Background: when a toy clothespin opens, this link holds a figure's chest down so that it bows. When the pin shuts, it pushes the figure up again.

Datum: the lower pin, in the lower jaw; "forward" is the way the figure faces.
- Both pins are 1.5 mm. The upper one is 2.1 mm forward and 38.6 mm up.
- The lower pin crosses a 2 mm wide pocket, 1.9 mm above the pin's underside.
- The link goes down through a 2 x 3.8 mm slot in the upper jaw, centred 2.8 mm forward.
- The upper pin crosses a slot through the figure, 2.5 mm wide and 4.5 mm high. The chest surface is 2.25 mm in front of the pin, the back 14.25 mm behind. With the jaws shut, the figure leans 12.5° forward, and the slot slopes down to the chest with it. The figure turns 9.8° on the link.
- The link should show behind the back, with no end that scratches.
- It carries 5 N either way, and must not stay bent when the pin snaps shut.
- 200 a year.

The push decides the wire. At 0.8 mm, brass over 38.7 mm buckles at π² x 110,000 x 0.0201 / 38.7² = 14.6 N. The wire must bend round the chest, about 3 mm off the line of push, so 5 N causes 5 x 3 / 0.050 = 300 MPa there, and more as the stem bows. Hard-drawn C260, at about 600 MPa, springs back.

Each end of the stem has a one-turn eye, 1.6 mm inside and 3.2 mm outside. The inside radius equals the wire's diameter, which hard wire can take. The lower eye passes the jaw slot and stays 0.3 mm above the underside.

A 3 mm bend carries the stem over the chest. From the upper eye a 17.5 mm tail runs out at the back. Its loop, 4 mm high, fits through the slot, and the cut end turns back to within about 0.4 mm of the tail.

Everything is formed in one run, so the wire former sets the distance between the eyes.

The model, in CadQuery:

```python
"""Link. Stem, tail and two eyes, each of one turn."""

from math import asin, atan2, cos, radians, sin, tan
import cadquery as cq

HALF_T = 5.5
FOOT_X, FOOT_Z = 9, HALF_T / 2
ANCHOR_X = 15
ANCHOR_Z = -3.6
HIP_X, HIP_Z = 1, 4.5
EYE_X, EYE_Z = 6, 19.2  # the link's upper eye is pinned in the slot
LEAN = 12.5
LEG_H = 19
LINK_D, CHEST_BEND, CHEST_REACH, TAIL_RISE = 0.8, 3, 2.8, 1.5
TAIL_L, LOOP_R, LOOP_ANGLE, LOOP_END = 17.5, 1.6, 235, 1.8
EYE_R, EYE_PITCH = 1.2, 0.85  # it is coiled into an eye at its foot, and into another inside the chest
PIN = cq.Location((0, 0, HALF_T))
ANCHOR = PIN * cq.Location((ANCHOR_X, 0, ANCHOR_Z))
FEET = PIN * cq.Location((FOOT_X, 0, FOOT_Z))
HIP = FEET * cq.Location((0, 0, LEG_H))
DOLL = HIP * cq.Location((0, 0, 0), (0, 1, 0), LEAN) * cq.Location((-HIP_X, 0, -HIP_Z))
EYE = DOLL * cq.Location((EYE_X, 0, EYE_Z))
TAIL_ANGLE = radians(LEAN + TAIL_RISE)
TAIL = cq.Vector(-cos(TAIL_ANGLE), 0, sin(TAIL_ANGLE))
LINK_SPAN = cq.Vector(EYE.toTuple()[0]) - cq.Vector(ANCHOR.toTuple()[0])
EYE_TOP = LINK_SPAN + cq.Vector(sin(TAIL_ANGLE), 0, cos(TAIL_ANGLE)) * EYE_R
STEM_TOP = EYE_TOP - TAIL * CHEST_REACH
FOOT_ANGLE = atan2(STEM_TOP.x, STEM_TOP.z) - asin(EYE_R / STEM_TOP.Length)
STEM_FOOT = cq.Vector(cos(FOOT_ANGLE), 0, -sin(FOOT_ANGLE)) * EYE_R


def bent(path, diameter):
    """Round wire along a centre line."""
    start = cq.Plane(origin=path.positionAt(0), normal=path.tangentAt(0))
    return cq.Workplane(start).circle(diameter / 2).sweep(path)


def link_stem_path():
    """From the upper eye over the chest, and down in front of the doll to the lower eye."""
    down = (STEM_FOOT - STEM_TOP).normalized()
    setback = CHEST_BEND * tan((TAIL * -1).getAngle(down) / 2)
    bend_start = STEM_TOP + TAIL * setback
    bend_end = STEM_TOP + down * setback
    return (
        cq.Workplane("XZ")
        .moveTo(EYE_TOP.x, EYE_TOP.z)
        .lineTo(bend_start.x, bend_start.z)
        .tangentArcPoint((bend_end.x, bend_end.z), relative=False)
        .lineTo(STEM_FOOT.x, STEM_FOOT.z)
        .wire()
        .val()
    )


def link_tail_path():
    """From the upper eye, free through the shoulders, to the loop."""
    angle = radians(LOOP_ANGLE)
    along_tail = cq.Plane(origin=EYE_TOP - cq.Vector(0, EYE_PITCH, 0), xDir=TAIL, normal=(0, -1, 0))
    return (
        cq.Workplane(along_tail)
        .moveTo(0, 0)
        .lineTo(TAIL_L, 0)
        .threePointArc(
            (TAIL_L + LOOP_R * sin(angle / 2), LOOP_R * (1 - cos(angle / 2))),
            (TAIL_L + LOOP_R * sin(angle), LOOP_R * (1 - cos(angle))),
        )
        .line(LOOP_END * cos(angle), LOOP_END * sin(angle))
        .wire()
        .val()
    )


turn = cq.Wire.makeHelix(EYE_PITCH, EYE_PITCH, EYE_R)
eye = cq.Workplane("XZ").moveTo(EYE_R, 0).circle(LINK_D / 2).sweep(turn, isFrenet=True)
lower_eye = cq.Plane(origin=(0, 0, 0), xDir=STEM_FOOT, normal=(0, 1, 0))
upper_eye = cq.Plane(origin=LINK_SPAN, xDir=EYE_TOP - LINK_SPAN, normal=(0, -1, 0))

link = (
    bent(link_stem_path(), LINK_D)
    .union(cq.Workplane(obj=eye.val().moved(cq.Location(lower_eye))))
    .union(cq.Workplane(obj=eye.val().moved(cq.Location(upper_eye))))
    .union(bent(link_tail_path(), LINK_D))
)

result = link
```
